A robot's water tank is held down by a button in its rear face. Pressed forward by a fingertip, the button frees the tank; when the tank is pushed down into place, it must catch by itself.

Take the floor under the robot's centre as datum, x forward, z up, in mm. The button slides along x in the tank's recess, 30.7 wide, with its floor at z 58.4 and its front wall at x −163. Slots 36.7 wide between x −162.8 and −166.7, closed above at z 74, guide it and stop it both ways; their draft of 0.6° brings them to 36.4 wide, between x −163 and −166.5, at the floor. It has 2 mm of travel.

A spring 4.6 outside and 3.8 inside, on the axis y 0, z 71.6, pushes it out with 2 to 3 N. It needs 9.25 of length with the button out.

The catch is a fixed lip on the robot's shell: underside z 62, top z 64, inner edge at radius 170.8, 14.9 wide. Below it the shell's inner face lies at radius 172.1. The visible face fills the gap from z 64 to 79 and follows the robot's side, radius 174.4. Yearly need: 300,000.

One moulding can be button, guide and catch. ABS is stiff enough for a finger's push and takes a good visible surface.

The face is 30 × 14.4 mm, with 0.35 mm of play on each side, and is cut to the curve of the robot's side. A dish 0.5 deep shows the finger where to press. Behind, the button is hollow with walls of about 1.5 mm, which keeps the face from sinking. A 3.4 mm peg inside centres the spring. Solid, it would be twice as thick as the 1.7 mm of face that it stands on, and would leave a sink mark in the middle of the dish. It therefore has a 1.6 mm hole along its axis, over its whole 2.8 mm of length, which leaves it a wall of 0.9, about half the face's thickness.

A flange 35 wide and 1.5 thick runs in the slots. It reaches down to z 58.6, where it carries the tongue under the shell's lip.

The tongue is 12 wide and overlaps the lip by 1.2 mm. The 2 mm of travel therefore clears it by 0.8 in the middle and 0.7 at the tongue's corners. With the button out, these corners all but touch the shell's inner face; if they do touch, the spring gives a little and the catch still holds. Its lower edge is set back by 1.5 mm, so the lip pushes the latch in as the tank goes down. The tongue lies 0.9 below the lip, which lets it snap out freely but, with the 0.2 under the flange, leaves the tank 1.1 of lift.

The model, in CadQuery:

```python
"""Tank latch."""

from math import radians, tan
import cadquery as cq

DRAFT = 0.6
SLOPE = tan(radians(DRAFT))
WALL = 2
CORNER = 0.9
RADIUS, HEIGHT = 175, 97
SKIRT = 16
RIM = 79
TANK_BOTTOM = 57
TANK_BAND = 64
TANK_SEAM = 74
TANK_WALL = 1.6
LATCH_HALF = 15
LATCH_BACK = -165
LATCH_Z = 71.6
CATCH_R = 170.8


def centred(length, width, r):
    return cq.Sketch().rect(length, width).vertices().fillet(r)


def skin_r(z, depth=0.0):
    """The radius of the side wall, which leans in by its draft."""
    return RADIUS - depth - (z - SKIRT) * SLOPE


def skin_cone(depth):
    return (
        cq.Workplane("XY", origin=(0, -LATCH_Z, LATCH_BACK))
        .polyline([(0, 0), (skin_r(0, depth), 0), (skin_r(HEIGHT, depth), HEIGHT), (0, HEIGHT)])
        .close()
        .revolve(360, (0, 0, 0), (0, 1, 0))
    )


def make_tank_latch():
    """The button in the tank's rear face. Its origin lies at x -165, y 0, z 71.6 of the robot; its own Z points to the rear, from its open end, and its Y up."""
    floor, high = TANK_BOTTOM + TANK_WALL - LATCH_Z, RIM - 0.2 - LATCH_Z
    flange_top = TANK_SEAM - 0.2 - LATCH_Z

    button = (
        cq.Workplane("XY")
        .placeSketch(centred(2 * LATCH_HALF, 2 * high, 0.8))
        .extrude(12, taper=DRAFT)
        .intersect(skin_cone(0))
    )
    recess = (
        cq.Workplane("XY", origin=(0, 0, 5))
        .placeSketch(centred(25, 10.5, 2.5))
        .extrude(7)
        .cut(skin_cone(0.5))
    )
    flange = (
        cq.Workplane("XY")
        .center(0, (floor + flange_top) / 2)
        .rect(2 * LATCH_HALF + 5, flange_top - floor)
        .extrude(1.5)
    )
    cavity = (
        cq.Workplane("XY")
        .placeSketch(centred(2 * LATCH_HALF - 3, 2 * high - 3, 1.2))
        .extrude(7.2, taper=DRAFT)
        .faces(">Z")
        .edges()
        .fillet(CORNER)
    )
    latch = button.cut(recess).union(flange).cut(cavity)

    # Spring peg, cored so that the face doesn't sink over it, and the tongue with its lead-in
    peg = cq.Workplane("XY", origin=(0, 0, 4.4)).circle(3.4 / 2).extrude(2.8)
    core = cq.Workplane("XY", origin=(0, 0, 4.4)).circle(1.6 / 2).extrude(2.8, taper=DRAFT)
    tongue, tip = TANK_BAND - WALL - 0.9 - LATCH_Z, CATCH_R + 1.2 + LATCH_BACK
    catch = (
        cq.Workplane("YZ")
        .polyline([(tongue, 1), (tongue, tip), (tongue - 0.35, tip), (floor + 0.2, tip - 1.5), (floor + 0.1, 1)])
        .close()
        .extrude(6, both=True)
    )
    return latch.union(peg).cut(core).union(catch)


result = make_tank_latch()
```
